- Joins a folding rotor arm to the frame of a spraying drone, one at each corner. The same part must serve all four; two sit upside down.
- Datum: centre of the arm's inboard face. x lies along the aircraft, y outboard, z along the fold axis. The arm leaves at 55° from x.
- Fold pin: 8 mm, at (-37.7, 26.4), 65 mm under its head. The arm's knuckle with its bushes is 49.8 mm tall.
- Lock: a 10 x 37 mm roller on the arm sits at (24.2, -31.6), inboard of the joint face, and pulls outward along the arm. A small sensor beside it needs two M3 screws.
- Cross member: its 20 x 50 mm end meets y = -58 at x = -42; M6 threads at z = ±18, with 8 mm dowels.
- Rail: centred at x = -84, against y = -58 in front or y = -18 behind; four M5 at 36 x 28 mm, two 8 mm pins 34 mm apart.
- Leg: under the base, M6 at x = -56 and 0, y = -35.
- Arm leads pass through.
- Load: 190 N m from lift. Outdoors. 8,000 a year.

Serving four corners with one part means symmetry about z = 0: leg threads in both faces, rail threads from both sides, sensor holes top and bottom. At 8,000 a year that is one A380 die.

The casting is a box open toward the aircraft, so a plain core forms the room for leads and sensor. Its top and bottom walls start at 3.7 mm and thicken to 7.5 mm behind the lugs and round the leg screws, where load enters. Bosses inside carry the rail and cross-member screws; necks and webs tie the cross member's two 15 mm bosses to the wall and to the rail screws.

The two lugs are 7.5 mm thick with centres 57.5 mm apart. 190 N m gives 3.3 kN on each, or 55 MPa on the 8 mm pin.

A lip stands in the opening for the lock roller, next to a rounded window for the leads. Only the top and bottom faces and the gap between the lugs are milled; the pin's holes are reamed in line.

The model, in CadQuery:

```python
"""Hinge base."""

from math import copysign, cos, radians, sin, tan
import cadquery as cq

DRAFT, LONG_DRAFT = 1.0, 0.6
PITCH = {3: 0.5, 4: 0.7, 5: 0.8, 6: 1.0, 8: 1.25, 10: 1.5, 12: 1.25}
CLEAR = {3: 3.4, 4: 4.5, 5: 5.5, 6: 6.6, 8: 8.4}
ARM_SWEEP = 55
BASE_HALF, BASE_ROOM, BASE_IN, BASE_SEAT, BASE_END = 32.5, 25, -58, -18, -108.5
BUTT_HALF, BUTT_WALL, BUTT_GAP, LUG_GAP, LUG_R, LUG_MILLED = 31, 7, 0.5, 25, 11, 8.5
BASE_PADS, BASE_RELIEF = [(-66, -45), (-5, 5)], 3.8  # thick behind the lugs and round the leg screws
FOLD_PIN_Y = 46
FOLD_PIN_D = 8
BEAM_X = -42
BEAM_SCREW_Z = 18
BEAM_BOSS = 15
BEAM_NECK = (-5.5, 2)
BEAM_WEB = 5
BEAM_DOWEL, BEAM_DOWEL_DEPTH = (8, 16, 0.75), 8  # a hollow spring dowel, ISO 13337, round each screw takes the frame's twist
RAIL_X, RAIL_SCREW_PITCH = -84, (36, 28)
RAIL_PIN = (8, 20)
RAIL_PIN_PITCH = 34
LEG_X = -28
LEG_SCREW_Y = -35
LEG_SCREW_SPAN = 56
ROLLER_AT = (-12, -38)
ROLLER_D = 10
TOGGLE_ANGLE = 22
PAST_CENTRE = 2
LOCK_SENSOR_PITCH = 24
SIDES = (-1, 1)


def polar(r, angle, about=(0, 0)):
    return about[0] + r * cos(radians(angle)), about[1] + r * sin(radians(angle))


def swung(x, y):
    """A point of the arm's plan, in the hinge base's."""
    return polar(x, ARM_SWEEP, polar(y, ARM_SWEEP + 90))


def grid(pitch, x=0, y=0):
    return [(x + i * pitch[0] / 2, y + j * pitch[1] / 2) for i in SIDES for j in SIDES]


def around(points):
    """A closed outline from its half."""
    return [*points, *[(p[0], -p[1]) for p in reversed(points)]]


FOLD_PIN = swung(0, FOLD_PIN_Y)


def lean(length, angle=DRAFT):
    return length * tan(radians(angle))


def at_y(y):
    """A workplane in x and z; its normal is -y."""
    return cq.Workplane("XZ", origin=(0, y, 0))


def rectangle(u0, u1, v0, v1, y):
    return at_y(y).center((u0 + u1) / 2, (v0 + v1) / 2).rect(abs(u1 - u0), abs(v1 - v0))


def through(points, half):
    """A prism along z through corners (x, y) or (x, y, radius)."""
    body = cq.Workplane("XY", origin=(0, 0, -half)).polyline([p[:2] for p in points]).close().extrude(2 * half)
    for x, y, r in [p for p in points if len(p) > 2]:
        body = body.edges(cq.selectors.NearestToPointSelector((x, y, 0))).fillet(r)
    return body


BUTT_EDGE = swung(-BUTT_GAP, -BUTT_HALF)
BASE_HEEL = swung((BASE_IN + BUTT_HALF * cos(radians(ARM_SWEEP))) / sin(radians(ARM_SWEEP)), -BUTT_HALF)
LIP_TOUCH = polar(ROLLER_D / 2, TOGGLE_ANGLE - PAST_CENTRE, ROLLER_AT)
LIP_FACE = [polar(s, TOGGLE_ANGLE - PAST_CENTRE - 90, LIP_TOUCH) for s in (6, -4)]
LIP = [swung(*p) for p in ((-BUTT_GAP, -22), (-BUTT_GAP, LIP_FACE[0][1]), *LIP_FACE, (-6, -21))]
RAIL_SCREWS = grid(RAIL_SCREW_PITCH, RAIL_X)
RAIL_PINS = [(RAIL_X + s * RAIL_PIN_PITCH / 2, 0) for s in SIDES]
LOCK_SENSOR_Y = swung(*ROLLER_AT)[1]
LOCK_SCREWS = [(0, s * LOCK_SENSOR_PITCH / 2) for s in SIDES]
BEAM_SCREWS = [(BEAM_X, s * BEAM_SCREW_Z) for s in SIDES]
LEG_SCREWS = [(LEG_X + s * LEG_SCREW_SPAN / 2, LEG_SCREW_Y) for s in SIDES]


def hinge_base_outside():
    x, y = FOLD_PIN
    lugs = through([(x - LUG_R - 6.8, BASE_SEAT - 1), (x + LUG_R + 0.8, BASE_SEAT - 1),
                    (x + LUG_R - 0.2, y + LUG_R, 10.5), (x - LUG_R + 0.2, y + LUG_R, 10.5)], BASE_HALF)
    gap = rectangle(x - 30, x + 30, 0.2 - LUG_GAP, LUG_GAP - 0.2, y + LUG_R).extrude(60, taper=LONG_DRAFT)
    body = through([(BASE_END, BASE_IN), BASE_HEEL, BUTT_EDGE, swung(-BUTT_GAP, BUTT_HALF), (-34, 8, 6),
                    (-35, BASE_SEAT, 1.5), (BASE_END + 0.7, BASE_SEAT, 3)], BASE_HALF)
    return lugs.cut(gap).union(body)


def room_section(inset):
    """The room between its side walls, drawn in by the draft; the pads' flanks are at 45 degrees."""
    roof, pad, shift = BASE_ROOM + BASE_RELIEF - inset, BASE_ROOM - inset, lean(inset, 22.5)
    pads = [p for a, b in BASE_PADS for p in ((a - BASE_RELIEF - shift, roof), (a - shift, pad),
                                              (b + shift, pad), (b + BASE_RELIEF + shift, roof))]
    return around([(-130, roof), *pads, (60, roof)])


def hinge_base_room():
    """The room, open to the inside."""
    room = through([(BASE_END + 3.5, BASE_IN), (50, BASE_IN), swung(-BUTT_WALL, -60), (*swung(-BUTT_WALL, 27), 2),
                    (-29, 4.5, 2), (-30, BASE_SEAT - 4, 3), (-44, BASE_SEAT - 4), (-50, BASE_SEAT - 6),
                    (-66, BASE_SEAT - 6), (-66.1, BASE_SEAT - 4), (BASE_END + 4.2, BASE_SEAT - 4, 1.5)], 40)
    walls = (
        at_y(BASE_IN).polyline(room_section(0)).close()
        .workplane(offset=-80).polyline(room_section(lean(80))).close()
        .loft(ruled=True)
    )
    return room.intersect(walls)


def hinge_base_casting():
    base = hinge_base_outside().cut(hinge_base_room())
    top = BASE_SEAT - 3
    reach = top - BASE_IN
    for d, places in ((9.8, RAIL_SCREWS), (BEAM_BOSS, BEAM_SCREWS), (13.4, RAIL_PINS)):
        base = base.union(at_y(top).pushPoints(places).circle(d / 2).extrude(reach, taper=LONG_DRAFT))
    rib_x = RAIL_SCREWS[-1][0]
    for x in (rib_x, BEAM_X):
        base = base.union(rectangle(x - 1.5, x + 1.5, -BASE_ROOM - 4, BASE_ROOM + 4, top).extrude(reach, taper=LONG_DRAFT))
    for x, z in BEAM_SCREWS:
        neck = rectangle(x + BEAM_NECK[0], x + BEAM_NECK[1], z, copysign(BASE_ROOM + BASE_RELIEF + 1, z), top)
        web = rectangle(rib_x, x, z, z - copysign(BEAM_WEB, z), top)
        base = base.union(neck.extrude(reach, taper=LONG_DRAFT)).union(web.extrude(reach - 1, taper=LONG_DRAFT))
    # the lip that the roller goes behind
    lip_slab = rectangle(0, 60, -17.5, 17.5, BASE_IN).extrude(-60, taper=DRAFT)
    base = base.union(through(LIP, 20).intersect(lip_slab))
    window = rectangle(-12, 3, -11, 11, -26).offset2D(9).extrude(-46, taper=DRAFT)  # cable window
    return base.cut(window)


base = hinge_base_casting()
base = base.cut(rectangle(FOLD_PIN[0] - 20, FOLD_PIN[0] + 20, -LUG_GAP, LUG_GAP, FOLD_PIN[1] - LUG_MILLED).extrude(-30))

# fold pin
base = base.cut(cq.Workplane("XY", origin=(*FOLD_PIN, -BASE_HALF)).circle(FOLD_PIN_D / 2).extrude(2 * BASE_HALF))

# leg screws and lock sensor screws, in both side walls
for s in SIDES:
    base = base.cut(cq.Workplane("XY", origin=(0, 0, s * BASE_HALF)).pushPoints(LEG_SCREWS).circle(3).extrude(-s * 8))
    seat = cq.Plane(
        origin=(0, LOCK_SENSOR_Y, s * (BASE_ROOM - lean(LOCK_SENSOR_Y - BASE_IN))),
        xDir=(1, 0, 0),
        normal=(0, sin(radians(DRAFT)), s * cos(radians(DRAFT))),
    )
    base = base.cut(cq.Workplane(seat).workplane(offset=-0.5).pushPoints(LOCK_SCREWS).circle(CLEAR[3] / 2).extrude(10))

# beam screws and rail pins, from the seat to the inside
for d, places in ((CLEAR[6], BEAM_SCREWS), (RAIL_PIN[0], RAIL_PINS)):
    base = base.cut(at_y(BASE_SEAT).pushPoints(places).circle(d / 2).extrude(BASE_SEAT - BASE_IN))

# beam dowels, blind
r, depth = BEAM_DOWEL[0] / 2, BEAM_DOWEL_DEPTH + 1
dowel = cq.Workplane("XY").polyline([(0, 0), (r, 0), (r, depth), (0, depth + 0.6 * r)]).close().revolve(360, (0, 0, 0), (0, 1, 0))
for x, z in BEAM_SCREWS:
    base = base.cut(dowel.translate((x, BASE_IN, z)))

# rail screws, tapped blind from both seats
d, depth = 5, 13
tip = d - PITCH[d]
pilot = depth + 3 * PITCH[d] + 0.3 * d
tap = (
    cq.Workplane("XY")
    .polyline([(0, 0), (d / 2, 0), (d / 2, depth), (tip / 2, depth), (tip / 2, pilot - 0.3 * tip), (0, pilot)])
    .close()
    .revolve(360, (0, 0, 0), (0, 1, 0))
)
tap_down = tap.rotate((0, 0, 0), (1, 0, 0), 180)
for x, z in RAIL_SCREWS:
    base = base.cut(tap.translate((x, BASE_IN, z))).cut(tap_down.translate((x, BASE_SEAT, z)))

result = base
```
